- Body of a piezo scanning stage. It carries a first moving section (X) and, on that, a second (Y), each ±0.05 mm without friction or play.
- Datum: base centre, z up, mm.
- Host plate: four M3 screws on a 70 square, reached from above.
- M2 drive screws at z 9.5: X at (-36.65, 0) on the fixed part, (-26.35, 0) on the first section; Y at (0, -36.65) on the first, (0, -26.35) on the second.
- Four lifters on the second section: feet 4.4 wide, undersides at z 8.9, M2 screws from below at (14.5, 29.4), (26.1, -26.1) and (-26.1, ±26.1). The last three also have an ear at the top, whose M2 screw into the platform is put in from below through the floor, at (23, -23) and (-23, ±23).
- Platform above: rim 79.5 across at z 20 to 21.2. It must stop after 0.25 sideways or down, and after 0.2 up, by the heads of four M2 screws that hang from it through the fixed part at (37.2, 20.2), (37.2, -15.35) and (-37.2, ±15.35).
- Light opening: 45 square, corners R10.
- M2 threads: cover (±36.5, ±11), circuit board (36.3, -7.5) and (36.3, 0.8), cable clamp (36.8, 6) and (36.8, 16).
- Side +x: 6 mm cable sleeve at y 11, z 12; M3 earth screw at y -21, z 6.
- Load: 0.9 kg centred, platform and lifters included; 150 N pushes reach the stops.
- Envelope 100 x 100; under 200 g.
- Clean room; 300 a year.

Play-free motion of 0.05 mm means bending, so I cut both moving sections and their eight leaves from one block of 7075-T6 and have no joints to creep. At about 60 cm³ it weighs some 170 g; steel would pass 450 g.

It is milled from plate, lapped on the base, then wire-cut. Each leaf is 0.3 mm thick, 13.5 mm long and 6.8 mm deep, and sees about 18 MPa at 0.05 mm. The depth carries the load. Slots are 0.4 mm wide, so the 0.25 mm side stop closes before they do. All run straight through the floor, each from a 1 mm start hole.

The underside is relieved 2.7 mm, and the tube round the light 0.3 mm, so nothing that moves touches the host plate. The cavity is 80 mm across, which gives the rim its 0.25 mm. Below z 19.75 two sides step in to 39.2 mm from the centre and form the downward stops. Slots 0.6 mm deep key the lifters' feet.

CAD program (CadQuery, mm):

```python
"""Frame. Outer frame, middle ring (X) and inner carrier (Y), joined only by their eight leaves."""

from math import atan2, degrees, hypot, radians, sqrt, tan
import cadquery as cq

PITCH = {2: 0.4, 2.5: 0.45, 3: 0.5}
CLEAR = {2: 2.4, 2.5: 2.9, 3: 3.4}
DRILL_POINT = 140
EDGE_BREAK = 0.2
SIDE, HEIGHT, CORNER = 85, 25, 5
APERTURE, APERTURE_R = 45, 10
MOUNT_PITCH, MOUNT_BORE = 70, 8  # takes ISO 4762 M3 screws on ISO 7089 washers
MOUNT_SEAT = 8
GAP = 1  # all round the platform
CUTTER_R = 3.2  # inside corners of the pockets
TUBE_TOP = 18  # the lower aperture wall is the inner carrier's tube
TUBE_WALL, TUBE_FOOT = 1.2, 0.3
RELIEF, FLOOR = 2.7, 9.5  # underside and top of the flexure layer
RELIEF_X = 34.4
PORT_Y, PORT_Z, CABLE_SEAT = 11, 12, 7.9  # cable exit in the +x wall; it runs on under the clamp
EARTH_Y, EARTH_Z, EARTH_THREAD = -21, 6, 5  # bare ISO 261 M3 thread in that wall for the earth lead
PLATFORM = 78
PLATFORM_CORNER = 18
TOP = 26
PLATFORM_T = 6
LIFT_X, LIFT_Y, LIFT_PITCH = 14.5, 27.5, 6  # the two screws on the Z bridge
DOWN_STOP, LEDGE_X = 0.25, 39.2  # two ledges under that rim
STOP_SEAT = 7.3
STOP_X, STOP_Y, STOP_ODD_Y = 37.2, 15.35, 20.2  # one makes way for the cable clamp
HEAD_ROOM, HEAD_SLOT_R, STOP_BORE = 4.2, 2, 4.6  # round the heads of M2 screws
KERF, LEAF, START_HOLE = 0.4, 0.3, 1
LEAF_FROM, LEAF_TO = 7, 20.5  # each leaf's ends, from the middle of its side
X_LEAF, Y_LEAF = 33.5, 32.8  # from the centre
RING_Y, RING_DIAGONAL = 39.5, 60.7  # cut round the middle ring; a diagonal is x + y
CARRIER_X, CARRIER_DIAGONAL = 24.4, 56.4  # cut round the inner carrier
LOBE_SIDE = 5  # x - y at the side of the carrier's corner lobes
RING_START = 24  # y of the start hole in the cut round the ring
BRIDGE_W = 6
PAD_L = 4.4
XY_HOLES = 10
XY_FOOT = 0.5
XY_AT = 31.5
SPREAD = 0.3  # of the pads at mid travel; the frame's threads lie so much further apart
Z_SEAT, SEAT_R, SEAT_RUNOUT = 0.6, 1.1, 0.9  # slots in carrier and platform key the pads
FOOT_PLAY = 0.05  # in those slots
FOOT_W = 4.3
FOOT_HOLE = -0.9
FOOT_SEAT = 5.5
CORNER_AT, EAR_HOLE = 37.8, -5.3  # three stand on the diagonals and are screwed from below
Z_HOLES = (1, 1 - LIFT_PITCH)  # the fourth, under the platform's two screws
COVER_T = 2
COVER_Z = 0.3
COVER_LAP = 1.1
COVER_SCREW_X, COVER_SCREW_Y = 36.5, 11
BOARD_X = 31.7
BOARD_Y = -5.1
BOARD_HOLES = [(4.6, -2.4), (4.6, 5.9)]
CLAMP_PITCH = 10
CLAMP_X = 36.8
SLEEVE_D = 6
PLATFORM_Z = TOP - PLATFORM_T
CAVITY = PLATFORM / 2 + GAP
COVER_SEAT = COVER_Z + COVER_T
Z_MIDDLE = (PLATFORM_Z + FLOOR) / 2
LEDGE_TOP = PLATFORM_Z - DOWN_STOP
X_ACTUATOR = cq.Location((-XY_AT, 0, FLOOR + XY_FOOT + BRIDGE_W / 2), (0, 0, -90))
Y_ACTUATOR = cq.Location((0, 0, 0), (0, 0, 90)) * X_ACTUATOR
Z_ACTUATOR = cq.Location((LIFT_X, LIFT_Y + Z_HOLES[0], Z_MIDDLE), (90, 0, 0))
CORNER_ACTUATORS = [cq.Location((0, 0, 0), (0, 0, a)) * cq.Location((0, -CORNER_AT, Z_MIDDLE), (90, 0, 0))
                    for a in (-135, -45, 45)]
LIFTERS = [Z_ACTUATOR, *CORNER_ACTUATORS]


def point(place, x=0, y=0, z=0):
    """A point of a placed piece, in the product's frame."""
    return tuple(round(v, 3) for v in (place * cq.Location((x, y, z))).toTuple()[0])


def four(x, y):
    return [(x, y), (-x, y), (-x, -y), (x, -y)]


MOUNT_HOLES = four(MOUNT_PITCH / 2, MOUNT_PITCH / 2)
COVER_SCREWS = four(COVER_SCREW_X, COVER_SCREW_Y)
STOP_SCREWS = [(STOP_X, STOP_ODD_Y), *four(STOP_X, STOP_Y)[1:]]
BRIDGE_SCREWS = [point(a, 0, s * (XY_HOLES + SPREAD) / 2)[:2] for a in (X_ACTUATOR, Y_ACTUATOR) for s in (-1, 1)]
FOOT_SCREWS = [point(a, z=FOOT_HOLE)[:2] for a in LIFTERS]
EAR_SCREWS = [point(a, z=EAR_HOLE)[:2] for a in CORNER_ACTUATORS]
BOARD_SCREWS = [(BOARD_X + x, BOARD_Y + y) for x, y in BOARD_HOLES]
CLAMP_HOLES = [(0, -CLAMP_PITCH / 2), (0, CLAMP_PITCH / 2)]
CLAMP_SCREWS = [(CLAMP_X + x, PORT_Y + y) for x, y in CLAMP_HOLES]
FRAME_TAPS = COVER_SCREWS + BRIDGE_SCREWS + BOARD_SCREWS + CLAMP_SCREWS


def octagon(x, y, cut, r):
    half = [(cut - x, -y), (x - cut, -y), (x, cut - y), (x, y - cut)]
    return [(s * u, s * v, r) for s in (1, -1) for u, v in half]


def oblong(length, width, r, x=0, y=0):
    return [(x - u, y - v, r) for u, v in four(length / 2, width / 2)]


def round_platform(by, r, x=None):
    """The platform's octagon grown all round, and cut back to x at the sides if that is given."""
    y = PLATFORM / 2 + by
    diagonal = PLATFORM - PLATFORM_CORNER + by * sqrt(2)
    return octagon(x or y, y, (x or y) + y - diagonal, r)


def across(place, width, z0, z1, r):
    """A slot that crosses under or over a Z actuator, from z0 to z1 of its bridge."""
    return [(*point(place, x, 0, z)[:2], r) for x, z, _ in reversed(oblong(width, z1 - z0, r, 0, (z0 + z1) / 2))]


FRAME_OUTLINE = octagon(SIDE / 2, SIDE / 2, CORNER, 0)
CAVITY_OUTLINE = round_platform(GAP, CUTTER_R)
CHAMBER_OUTLINE = round_platform(GAP, CUTTER_R, LEDGE_X)
RELIEF_OUTLINE = round_platform(GAP, CUTTER_R, RELIEF_X)
RECESS_OUTLINE = round_platform(GAP + COVER_LAP, CUTTER_R)
APERTURE_OUTLINE, TUBE_OUTLINE = (
    oblong(APERTURE + 2 * by, APERTURE + 2 * by, APERTURE_R + by) for by in (0, TUBE_WALL))
FOOT_SEATS = [across(a, PAD_L + FOOT_PLAY, -BRIDGE_W / 2 - SEAT_RUNOUT, -BRIDGE_W / 2 + FOOT_W + SEAT_RUNOUT, SEAT_R)
              for a in LIFTERS]
HEAD_SLOTS = [across(a, HEAD_ROOM, EAR_HOLE - HEAD_ROOM / 2, FOOT_HOLE + HEAD_ROOM / 2, HEAD_SLOT_R)
              for a in CORNER_ACTUATORS]
BESIDE = (LEAF + KERF) / 2
START_HOLES = [(s * x, s * y) for s in (1, -1) for x, y in (
    (X_LEAF - BESIDE, 0), (CARRIER_X, CARRIER_X - LOBE_SIDE), (X_LEAF + BESIDE, RING_START), (0, Y_LEAF + BESIDE))]


def frame_slots():
    """Four slots free the middle ring and four the inner carrier; where two overlap, a leaf is left."""
    x, y, lobe = X_LEAF + BESIDE, Y_LEAF - BESIDE, (CARRIER_DIAGONAL + LOBE_SIDE) / 2
    ring = [(x, LEAF_FROM), (x, RING_DIAGONAL - x), (RING_DIAGONAL - RING_Y, RING_Y)]
    carrier = [(LEAF_FROM, y), (CARRIER_DIAGONAL - y, y), (lobe, lobe - LOBE_SIDE), (CARRIER_X, CARRIER_X - LOBE_SIDE)]
    half = [ring + [(-u, v) for u, v in reversed(ring)],
            carrier + [(u, -v) for u, v in reversed(carrier)],
            [(X_LEAF - BESIDE, -LEAF_TO), (X_LEAF - BESIDE, LEAF_TO)],
            [(-LEAF_TO, Y_LEAF + BESIDE), (LEAF_TO, Y_LEAF + BESIDE)]]
    return [[(s * u, s * v) for u, v in line] for s in (1, -1) for line in half]


def prism(outline, low, high):
    """An outline with its corners rounded, from z = low to z = high."""
    body = (cq.Workplane("XY", origin=(0, 0, low))
            .polyline([(x, y) for x, y, _ in outline]).close()
            .extrude(high - low))
    r = outline[0][2]
    return body.edges("|Z").fillet(r) if r else body


def slot(line, width):
    sketch = cq.Sketch()
    for (x0, y0), (x1, y1) in zip(line, line[1:]):
        sketch = (sketch.push([((x0 + x1) / 2, (y0 + y1) / 2)])
                  .slot(hypot(x1 - x0, y1 - y0), width, degrees(atan2(y1 - y0, x1 - x0)))
                  .reset())
    return sketch.clean()


def holes(places, d, depth):
    """Round holes that go up from z = 0."""
    return cq.Workplane("XY").pushPoints(places).circle(d / 2).extrude(depth)


def drill_tip(d):
    return d / 2 / tan(radians(DRILL_POINT / 2))


def pilot_depth(m, thread):
    return round(thread + 1.6 * PITCH[m], 1)


def drilled(d, depth):
    """The room that a drill leaves under z = 0."""
    return (cq.Workplane("XZ")
            .polyline([(0, 0), (0, -depth - drill_tip(d)), (d / 2, -depth), (d / 2, 0)]).close()
            .revolve(360, (0, 0, 0), (0, 1, 0)))


def tapped(m, thread):
    """The room of a blind thread under z = 0."""
    return cq.Workplane("XY").circle(m / 2).extrude(-thread).union(drilled(m - PITCH[m], pilot_depth(m, thread)))


def in_side(tool, y, z):
    """A tool from under z = 0, turned to enter the +x wall."""
    return tool.rotate((0, 0, 0), (0, 1, 0), 90).translate((SIDE / 2, y, z))


frame = prism(FRAME_OUTLINE, 0, HEIGHT).faces("|Z").edges().chamfer(EDGE_BREAK)

# Cavity round the tube, cover recess, and relief under all that moves
for outline, low, high in ((CAVITY_OUTLINE, LEDGE_TOP, HEIGHT), (CHAMBER_OUTLINE, FLOOR, LEDGE_TOP),
                           (RECESS_OUTLINE, 0, COVER_SEAT), (RELIEF_OUTLINE, 0, RELIEF)):
    frame = frame.cut(prism(outline, low, high))
frame = frame.union(prism(TUBE_OUTLINE, TUBE_FOOT, TUBE_TOP))
frame = frame.cut(prism(APERTURE_OUTLINE, 0, HEIGHT))
frame = (frame.copyWorkplane(cq.Workplane("XY", origin=(0, 0, HEIGHT)))
         .pushPoints(MOUNT_HOLES)
         .cboreHole(CLEAR[3], MOUNT_BORE, HEIGHT - MOUNT_SEAT))
for seat in FOOT_SEATS:
    frame = frame.cut(prism(seat, FLOOR - Z_SEAT, FLOOR))

# Through the floor: slots, threads and the way in for the ear screws
for line in frame_slots():
    frame = frame.cut(cq.Workplane("XY").placeSketch(slot(line, KERF)).extrude(FLOOR))
for places, d in ((START_HOLES, START_HOLE), (FRAME_TAPS, 2), (EAR_SCREWS, HEAD_ROOM)):
    frame = frame.cut(holes(places, d, FLOOR))

# From below: seats of the foot screws and stop screws
for outline in HEAD_SLOTS:
    frame = frame.cut(prism(outline, 0, FOOT_SEAT))
for places, d, bore, seat in ((FOOT_SCREWS, CLEAR[2], HEAD_ROOM, FOOT_SEAT),
                              (STOP_SCREWS, CLEAR[2.5], STOP_BORE, STOP_SEAT)):
    frame = frame.cut(holes(places, d, FLOOR)).cut(holes(places, bore, seat))

# Cable exit and earth thread
frame = frame.cut(in_side(drilled(SLEEVE_D, CABLE_SEAT), PORT_Y, PORT_Z))
frame = (frame.copyWorkplane(cq.Workplane("YZ", origin=(SIDE / 2, PORT_Y, PORT_Z)))
         .cskHole(SLEEVE_D, SLEEVE_D + 2 * EDGE_BREAK, 90, SIDE / 2 - CAVITY))
frame = frame.cut(in_side(tapped(3, EARTH_THREAD), EARTH_Y, EARTH_Z))

result = frame
```
